- Fixed base of a morphing-wing truss, carrying six limb clevises on top. Two needed a year.
- Outline: the wing's supercritical section, 18% thick, chord 630 mm. Datum: leading edge, x to the tail.
- The clevises have M3 threads at (84.45, 38.35), (79.55, 33.65), (84.35, -38.45), (79.65, -33.55), (349.55, 33.65), (354.45, 38.35), (354.45, -33.65), (349.55, -38.35), (84, 0.45), (84, 7.55), (335.66, -36.59), (332.66, -43.02).
- Their 2 mm dowels: (86, 32), (78, -40), (348, 40), (356, -40), (88, 4), (330.53, -38.11).
- Below: a table, with M5 bolts at x 136 and 304, y -45 and 27, on 3 mm spacers.
- Two bundles of tubes and leads pass at (36, 1) and (404, 2), in rubber grommets that need 54 mm holes.
- Load: both front struts, at x 82, may pull 220 N each. Indoors.

The front struts pull 54 mm ahead of the first bolts, so the plate bends there: 440 N × 54 mm = 23.8 N·m. Across the bolt holes about 96 mm of width is left. At 3 mm thick its section modulus is 96 × 9 / 6 = 144 mm³, which gives 165 MPa. 7075-T6 carries that about three times over.

Thickness also has to take the screw heads. An M3 countersink is 1.7 mm deep, so 3 mm leaves 1.3 mm of plain hole, where 2 mm would leave only 0.3 mm.

The outline and the large holes are laser-cut, which needs no tooling for two plates a year. Screw holes are 3.4 mm and countersunk from below, so that the heads sit flush in the gap over the table. A dowel, pressed into a hole of 1.98 mm, sets each clevis's place, and the countersunk heads set its angle. The four table bolts get 5.5 mm holes, and the grommets their 54 mm.

The model, in CadQuery:

```python
"""Root rib."""

import cadquery as cq

CLEAR = {3: 3.4, 5: 5.5}
SINK = 2.24  # head of an ISO 10642 screw, in diameters
ROOT_BOLT_XS, ROOT_BOLT_YS = (136, 304), (-45, 27)
RIB_T, TAIL_T = 3, 2.5
SECTION = [(0.9, 0.031), (0.8, 0.052), (0.7, 0.069), (0.6, 0.081), (0.5, 0.087), (0.4, 0.089), (0.3, 0.088), (0.2, 0.083), (0.1, 0.069), (0.05, 0.055), (0.02, 0.039), (0.005, 0.021), (0, 0),
           (0.005, -0.021), (0.02, -0.039), (0.05, -0.054), (0.1, -0.068), (0.2, -0.085), (0.3, -0.092), (0.4, -0.091), (0.5, -0.084), (0.6, -0.066), (0.7, -0.042), (0.8, -0.017), (0.9, 0.001)]
CHORD = 630
CABLE_HOLES, CABLE_HOLE_D = [(36, 1), (404, 2)], 54
CLEVIS_HOLE = (2.45, 2.35)  # two M3 screws on a diagonal
TILT_HOLE = (9, 3.55)
TILT_TURN = 25
TILT_PITCH = 26  # from the rear strut, with room for its nut
DOWEL_D = 2
DOWEL_FIT = 0.02
DOWEL_AT = 4
TILT_DOWEL_AT = 5
SPARS = (82, 352, 36, 36)  # front x, rear x, half the spacing in front and behind
NOSE_DIAGONAL = (93, 4)


def clevises():
    """The six clevises on the upper face of the rib: kind, ball's x and y, and the way that the pin's head points."""
    front, rear, front_y, rear_y = SPARS
    return [("double", front, front_y, 0), ("single", front, -front_y, -90),
            ("double", rear, rear_y, 180), ("single", rear, -rear_y, 0),
            ("tilted", *NOSE_DIAGONAL, 180), ("tilted", rear - TILT_PITCH, -rear_y, -TILT_TURN)]


def on_rib(x, y, way, spot):
    """A spot of a clevis, in the rib's x and y."""
    seat = cq.Location((x, y, 0), (0, 0, 1), way)
    return (seat * cq.Location((*spot, 0))).toTuple()[0][:2]


def base_holes(kind):
    if kind == "tilted":
        return [(TILT_HOLE[0], side * TILT_HOLE[1]) for side in (-1, 1)]
    return [(side * CLEVIS_HOLE[0], side * CLEVIS_HOLE[1]) for side in (-1, 1)]


def dowel_spot(kind):
    return (TILT_DOWEL_AT, 0) if kind == "tilted" else (DOWEL_AT, -DOWEL_AT)


rib_screws = [on_rib(x, y, way, spot) for kind, x, y, way in clevises() for spot in base_holes(kind)]
rib_dowels = [on_rib(x, y, way, dowel_spot(kind)) for kind, x, y, way in clevises()]

ROOT_BOLTS = [(x, y) for x in ROOT_BOLT_XS for y in ROOT_BOLT_YS]

rib_outline = [(CHORD, TAIL_T), *((CHORD * x, CHORD * y) for x, y in SECTION), (CHORD, 0)]

rib = (
    cq.Workplane("XY")
    .spline(rib_outline)
    .close()
    .pushPoints(CABLE_HOLES)
    .circle(CABLE_HOLE_D / 2)
    .extrude(RIB_T)
)

# screws, countersunk from below: the YX plane faces down and takes y before x
rib = (
    rib.copyWorkplane(cq.Workplane("YX"))
    .pushPoints([(y, x) for x, y in rib_screws])
    .cskHole(CLEAR[3], 3 * SINK, 90)
)

# dowels and root bolts
top = cq.Workplane("XY", origin=(0, 0, RIB_T))
rib = rib.copyWorkplane(top).pushPoints(rib_dowels).hole(DOWEL_D - DOWEL_FIT)
rib = rib.copyWorkplane(top).pushPoints(ROOT_BOLTS).hole(CLEAR[5])

result = rib
```
